A drone's satellite receiver stands on a slim mast that folds sideways by hand. This part is the mast's foot. The datum is the mast's axis on the deck.
- The deck has two 3.4 mm holes in line with the fold: 17 mm out on the side to which the mast falls, and 11.5 mm on the other.
- The mast ends in a knuckle 8 mm wide, with a square heel and a cross hole 4 mm above it. Upright, the heel must stand on this part.
- The knuckle turns on an M3 cap screw with a 5.5 mm head. A 0.5 mm washer lies on each side, and under the head are two disc springs, 0.64 mm high together.
- The springs must be able to press on the knuckle and hold it by friction.
- The receiver weighs 42 g and sits about 165 mm above the pivot. Allow for 4 g sideways.
- 120 a year, outdoors.

Four g on the receiver makes 0.042 × 39 × 0.165 = 0.27 N m at the pivot. That is little, so the shape follows the friction joint. I mill it from 6061, from above, and drill the pivot across.

The foot is 38 × 20 mm and 4 mm thick. It reaches further out on the falling side, to take the screw there. The heel stands on its top face, which puts the pivot 8 mm above the deck.

Two cheeks rise to 15 mm with a 9.8 mm slot between them. Knuckle and washers fill 9 mm of it, and the other 0.8 mm holds the springs. The cheek on the springs' side is bored 5.8 mm, so the screw's head passes through and presses the springs instead of the cheek. The other cheek is tapped M3, so turning the screw sets the friction. A nut outside it locks the setting.

CAD program (CadQuery, mm):

```python
"""Mast base."""

import cadquery as cq

FIT = 0.3
MAST_FOOT, MAST_SCREWS, MAST_FOOT_T = (-22, 16, 20), (-17, 11.5), 4
KNUCKLE = 8
TOWER_H = 15
MAST_PIVOT_Z = MAST_FOOT_T + KNUCKLE / 2
CLEAR = {2: 2.4, 2.5: 2.9, 3: 3.4, 4: 4.5, 6: 6.6}

MAST_WASHER, MAST_HEAD_WAY = (3.2, 7, 0.5), 5.8
MAST_GAP = KNUCKLE + 2 * MAST_WASHER[2]

x0, x1, width = MAST_FOOT
foot = (
    cq.Workplane("XY", origin=((x0 + x1) / 2, 0, 0))
    .box(x1 - x0, width, MAST_FOOT_T, centered=(True, True, False))
    .edges("|Z")
    .fillet(4)
)
tower = (
    cq.Workplane("XY")
    .box(KNUCKLE + 6, width, TOWER_H, centered=(True, True, False))
    .edges("|Z")
    .fillet(2)
)
slot_y0, slot_y1 = -MAST_GAP / 2 - MAST_WASHER[2] - FIT, MAST_GAP / 2
slot = cq.Workplane("XY", origin=(x0, slot_y0, MAST_FOOT_T)).box(
    x1 - x0, slot_y1 - slot_y0, TOWER_H - MAST_FOOT_T, centered=False
)

base = (
    foot.union(tower)
    .cut(slot)
    # the screw's head passes this cheek and presses the disc springs; a nut locks it to the other
    .copyWorkplane(cq.Workplane("XZ", origin=(0, -width / 2, MAST_PIVOT_Z)))
    .cboreHole(3, MAST_HEAD_WAY, width / 2)
    .copyWorkplane(cq.Workplane("XY", origin=(0, 0, MAST_FOOT_T)))
    .pushPoints([(x, 0) for x in MAST_SCREWS])
    .hole(CLEAR[3], MAST_FOOT_T)
)

result = base
```
